A battery case for a toy has a green and a red status light on its circuit board, well below the lid. Their light must show at the lid's top face through one small window.

Heights are measured down from the lid's top:
1. The lid has a round hole, 2.96 mm across and 3.0 mm deep, with a sleeve 5 mm across round its lower end.
2. The board's upper face is at 8.0 mm.
3. Both lights sit on the board side by side on the hole's axis. They need a clear channel 1 mm wide and 1 mm high above the board, running right across.

The part must not fall out or be pushed in by a finger, and must not press on the lights. It is fitted by hand from inside the lid before the case is closed. Volume is 20,000 a year.

Light has to travel 8 mm from two sources to one window, so the part is a solid light pipe. Clear polycarbonate carries the light and is tough enough for a finger's poke. It is moulded in a two-part tool, parted and gated at the flange, away from the visible face.

The upper 3 mm is a 3.0 mm cylinder, 0.04 mm over the lid's hole, so it stays put by its own press and ends flush with the top. Below it a flange 4.2 mm across and 1.2 mm thick bears on the sleeve and stops the pipe from coming out upward.

The stem tapers slightly and ends 0.2 mm above the board. A finger can push it no further than that, since the board then stops it. Across its foot runs a slot 2 mm wide and 1.1 mm high, so it stands astride both lights and takes light from each without touching them, as long as the slot lies roughly in line with them.

Nothing on the part sets that line: it is round, and so is its hole. The slot's width makes up for it. With a slot of 1.1 mm, a turn of about 2 degrees brings the walls into the lights' channel, and a larger one sets the foot on the lights as the case is closed. The eye can't be trusted with that. At 2 mm the pipe can stand 20 degrees askew either way and still clear the channel, and 0.4 mm of foot is left on each side to meet the board.

The fitter lays the slot by eye along the lid's long sides, as the channel runs, and presses the pipe in with a plain hand pusher 1.8 mm thick, which bears on the slot's floor and spares the thin feet. The press fit then keeps the angle. A pipe that stands crosswise would still sit on the lights, so the fitter looks at the slot once more before the case is closed.

The part in FreeCAD (millimetres):

```python
"""Lens. A light pipe that stands astride the two LEDs and is held between board and lid; the lid's top is z = 0."""

import math

import FreeCAD as App
import Part
from FreeCAD import Vector

PLAY = 0.2  # gap between the stem's foot and the board
BRICK_H = 9.6
ROOF = 1.2
DRAFT = 0.5
END_PLAY = 0.1
LID_H = BRICK_H
BOARD_T = 1.6
LENS_D = 3
LENS_SEAT, LED_ROOM = 3, 1.1
SLOT_W = 2  # lets the pipe stand 20 degrees askew and still clear the LEDs' 1 mm channel
OVER_BOARD = LID_H - BOARD_T  # from the board's top to the lid's

foot = PLAY - OVER_BOARD
part = Part.makeCylinder(LENS_D / 2, LENS_SEAT, Vector(0, 0, -LENS_SEAT))
# flange and stem
flange = Part.makeCylinder(LENS_D / 2 + 0.6, ROOF, Vector(0, 0, -LENS_SEAT - ROOF))
stem = Part.makeCone(LENS_D / 2 - END_PLAY, LENS_D / 2, OVER_BOARD - LENS_SEAT - PLAY, Vector(0, 0, foot))
part = part.multiFuse([flange, stem]).removeSplitter()

# the slot runs right through the stem along x, its sides drafted
low = SLOT_W / 2
high = low - LED_ROOM * math.tan(math.radians(DRAFT))
profile = Part.makePolygon([
    Vector(-LENS_D / 2, -low, foot),
    Vector(-LENS_D / 2, low, foot),
    Vector(-LENS_D / 2, high, foot + LED_ROOM),
    Vector(-LENS_D / 2, -high, foot + LED_ROOM),
    Vector(-LENS_D / 2, -low, foot),
])
slot = Part.Face(profile).extrude(Vector(LENS_D, 0, 0))

result = part.cut(slot)
Part.show(result)
```
